A steel valve core, 11.2 mm across, slides 1 mm up and down in a steel tube of 11.5 mm bore, and two rings must keep the metals from rubbing while the valve constantly makes small corrections. Each ring sits in a groove of 9.8 mm root diameter and 2 mm width, and has to be fitted over the 11.2 mm body. There is no lubricant, only clean dry gas at up to 10 bar and −10 to 70 °C, and the yearly need is 6,000.

Dry sliding with small, constant movements calls for low friction without grease, so the ring is PTFE, turned from rod and then slit.

Outside diameter is 11.4 mm. That leaves 0.05 mm to the tube all round and stands 0.1 mm proud of the core, so the ring touches first. The bore matches the 9.8 mm groove root, and a height of 1.9 mm leaves 0.1 mm of play in the groove.

A closed ring would have to stretch by 1.4 / 9.8 = 14 % to pass over the body. With a slit it only bends open: at 0.8 mm wall the strain is 0.4 × (1/5.3 − 1/6.0), about 0.9 %, and it springs back into the groove. The 1 mm slit also gives the plastic room to grow in length when warm.

CAD program (CadQuery, mm):

```python
"""Guide ring."""

import cadquery as cq

GUIDE_D = 11.4
GUIDE_ROOT = 9.8
GUIDE_H, GUIDE_SLIT = 1.9, 1


def make_ring(outside, bore, height):
    return cq.Workplane("XY").circle(outside / 2).circle(bore / 2).extrude(height)


outside = GUIDE_D
bore = GUIDE_ROOT
height = GUIDE_H
slit = GUIDE_SLIT

slot = cq.Workplane("XY").box(slit, outside, height, centered=(True, False, False))

result = make_ring(outside, bore, height).cut(slot)
```
